This is the sliding seal of a gas-tight syringe. It runs in a fire-smooth glass bore of 3.26 mm, ±0.01, holds 5 bar in front, and holds suction when the sample is drawn. It should slide at 5 N or less when wet. Its front edge is the reading line; take that as datum and measure backwards.

The rod behind has a 2.4 mm boss ending at 3.6, and from it a pin 1.82 mm across with two 1.9 mm barbs, ending at 1.4. The rod's full 2.9 mm diameter ends at 4.5. At the end of the stroke a fixed boss, 2.4 mm across with a 1 mm hole, stops the piece at 0.8, with up to 40 N. The face round that boss is 0.1 mm ahead of the datum.

For cleaning it passes a 3.8 mm hole and a chamfered bore mouth. Samples include hexane and acetonitrile. It is stored down to -10 °C. 3,000 a year.

Hexane and acetonitrile between them rule out the usual rubbers and the force limit asks for low friction, so the tip is turned from PTFE rod.

PTFE has little spring, so the seal is a thin lip at each end, hollow behind. Each lip is 3.32 mm across, 0.06 over the bore, on a land 0.15 mm wide with ramps either side that lead it into the glass. Pressure spreads the front lip and suction the rear one. At -10 °C a lip shrinks only about 0.02 mm. The 3.1 mm body between them runs clear.

The recesses are 0.8 mm deep and 2.5 mm across at the floor, so both bosses bear on the floors and the lips carry no thrust. The piece is 4.4 mm long, 0.1 mm short of the rod's shoulder.

A plain 1.8 mm blind hole takes the barbs. Only 0.6 mm of PTFE lies between pin and stop. At 40 N it sees about 11 MPa, near yield, so the zero must be checked after hard pushes.

The model, in FreeCAD:

```python
"""Plunger tip. The front lip seals against pressure, the rear one against suction; the body between them runs clear of the glass.
Z runs forwards from the rear end; the front edge, which is the brief's datum, is at TIP_L."""

import FreeCAD as App
import Part
from FreeCAD import Vector

BORE = 3.26
TIP_L, TIP_D = 4.4, 3.1
LIP_D, LIP_RAMP, LIP_W = BORE + 0.06, 0.25, 0.15  # one lip at each end of the tip
RECESS_D, RECESS_MOUTH, RECESS_L = 2.5, 2.7, 0.8  # inside each lip, so that it gives, and pressure spreads it
TIP_HOLE, PIN_L = 1.8, 2.2  # plain and blind; the pin bears on its floor

end = [(0, RECESS_L), (RECESS_D / 2, RECESS_L), (RECESS_MOUTH / 2, 0), (TIP_D / 2, 0), (LIP_D / 2, LIP_RAMP),
       (LIP_D / 2, LIP_RAMP + LIP_W), (TIP_D / 2, 2 * LIP_RAMP + LIP_W)]
outline = end + [(r, TIP_L - z) for r, z in reversed(end)]
profile = Part.Face(Part.makePolygon([Vector(r, 0, z) for r, z in outline + outline[:1]]))
tip = profile.revolve(Vector(0, 0, 0), Vector(0, 0, 1), 360)
tip = tip.cut(Part.makeCylinder(TIP_HOLE / 2, RECESS_L + PIN_L))

result = tip
Part.show(result)
```
